Each crank of our reducer turns in two tapered roller bearings that need a set preload. The stack of parts differs from unit to unit by some tenths of a millimetre, the widths of the two bearings alone by up to 0.4, and this part takes up the difference.

It sits in a bore of 39.98, between the back face of a bearing cup and a 40 × 1.75 circlip. The gap there is 2 mm nominal. The cup's face runs from 31.4 to 40 across, with a 0.5 chamfer outside. The fitter measures the stack first, then drops the part in by hand. It must keep its thickness under the bearing's thrust for the life of the joint, in grease.

Quantity: 9,000 a year, three to a reducer.

A plain ring between cup and circlip is enough, if its thickness can be set to a hundredth. It is turned and parted from C45 tube, which leaves little to cut away, then hardened so that the thrust doesn't wear or dent it. Last, it is ground to the thickness that the measured stack asks for, 2 mm nominal.

The outside is 39.8. That leaves 0.09 all round in the bore, so it drops in by hand. It can tip on the way but not jam, as it measures only 39.85 from corner to corner, and it comes to lie flat on the circlip. The bore is 33, wider than the cup's opening of 31.4, so the ring stays clear of the rollers and cage and still backs the cup over a band 3 wide, up to its chamfer.

The part in OpenSCAD (millimetres):

```openscad
// Crank spacer.

$fn = 96;

SPACER_PLAY = 0.2;
TAPER_OD = 40;
CRANK_SPACER_BORE = 33;
CRANK_SPACER_T = 2;  // ground to suit, which sets the preload

eps = 0.01;

// Plain ring that stands on z = 0.
module ring(bore, od, width) {
    difference() {
        cylinder(d = od, h = width);
        translate([0, 0, -eps])
            cylinder(d = bore, h = width + 2 * eps);
    }
}

ring(CRANK_SPACER_BORE, TAPER_OD - SPACER_PLAY, CRANK_SPACER_T);
```
